- Holds a lithium cell on the circuit board at the rear of a servo motor, through years of vibration.
- Datum: the board's face and the motor's axis, y up.
- Cell: 14.5 across and 25 long in its insulating sleeve, lying along y, with its middle at (0, -28.5).
- Under it is a foam pad, 10 x 20 and 3 thick, to be squeezed to 2.
- Two M3 screws at (±15, -31) also hold the board to its posts.
- A cover lies 17.9 above the board. A nut of 19 mm diameter turns on the axis, up to 10 high.
- The cell's leads come out at one side. It must be changeable with a hex key.
- Up to 100 °C. Make 6,000 a year.

The cell must be stopped in every direction with only two screws, and those are needed for the board anyway. A strap over the cell does it, pierced, blanked and formed from 0.6 mm stainless 304, which needs no coating.

Its crown is 16.5 above the board inside: the 14.5 cell plus the pad squeezed to 2. The foam then keeps the cell pressed up without rattle. Outside it stands 17.1 high, 0.8 below the cover. The sides leave 0.1 mm to the cell.

Friction alone might let the cell creep endwise, so a tab 6 wide bends down 7 mm over each end, with 0.5 mm of play. The screws lie 2.5 mm off the cell's middle, so one tab's tongue is longer than the other. The inner tab ends 5.4 mm short of the turning nut. Both tabs are bare steel and joined by the strap, so only the cell's sleeve keeps them from shorting it: the sleeve must cover both ends, and the tabs must be free of burrs.

The strap is 9 wide and 39 over its feet, with 3.4 holes.

CAD program (build123d, mm):

```python
"""Cell clamp. A strap under the board's two lower screws; it presses the cell into its pad, and a tab at each end keeps it from sliding.

The origin is on the board's face, midway between the two screws and so 31 below the motor's axis; z points away from the board.
"""

from build123d import *

CLEARANCE = {3: 3.4, 4: 4.5, 5: 5.5}
CELL_SCREWS = [(-15, -31), (15, -31)]
CELL_D, CELL_L = 14.5, 25
CELL_AT = (0, -28.5)
CELL_LIFT = 2
STRAP_T, STRAP_W, STRAP_L, STRAP_R, STRAP_CROWN_R = 0.6, 9, 39, 1, 3
STRAP_SIDE, STRAP_TOP = CELL_D / 2 + 0.1, CELL_LIFT + CELL_D
TAB_W, TAB_L, TAB_PLAY = 6, 7, 0.5      # the strap's stops at both ends of the cell
TAB_PLACES = [CELL_AT[1] - CELL_SCREWS[0][1] + way * (CELL_L / 2 + TAB_PLAY) for way in (-1, 1)]


def polygon(corners, plane=Plane.XY):
    """A sketch through corners (x, y); a third number is that corner's radius."""
    with BuildSketch() as sketch:
        points = [corner[:2] for corner in corners]
        clockwise = sum(a[0] * b[1] - b[0] * a[1] for a, b in zip(points, points[1:] + points[:1])) < 0
        Polygon(*(points[::-1] if clockwise else points), align=None)
        for x, y, *radius in corners:
            if radius:
                fillet(sketch.vertices().sort_by_distance((x, y, 0))[0], radius[0])
    return plane * sketch.sketch


def other_side(corners):
    """The same corners mirrored in x, running back."""
    return [(-x, y, *radius) for x, y, *radius in corners[::-1]]


under = [(STRAP_L / 2, 0), (STRAP_SIDE, 0, STRAP_R + STRAP_T), (STRAP_SIDE, STRAP_TOP, STRAP_CROWN_R)]
over = [(STRAP_SIDE + STRAP_T, STRAP_TOP + STRAP_T, STRAP_CROWN_R + STRAP_T), (STRAP_SIDE + STRAP_T, STRAP_T, STRAP_R), (STRAP_L / 2, STRAP_T)]
(a, b), tip, crown = TAB_PLACES, STRAP_TOP - TAB_L, STRAP_TOP + STRAP_T
tabs = [(a, tip), (a, STRAP_TOP, STRAP_R), (b, STRAP_TOP, STRAP_R), (b, tip),
        (b + STRAP_T, tip), (b + STRAP_T, crown, STRAP_R + STRAP_T), (a - STRAP_T, crown, STRAP_R + STRAP_T), (a - STRAP_T, tip)]
with BuildPart() as strap:
    extrude(polygon(under + other_side(under) + other_side(over) + over, Plane.XZ), STRAP_W / 2, both=True)
    extrude(polygon(tabs, Plane.YZ), TAB_W / 2, both=True)
    with Locations([(x, 0) for x, _ in CELL_SCREWS]):
        Hole(CLEARANCE[3] / 2)

result = strap.part
```
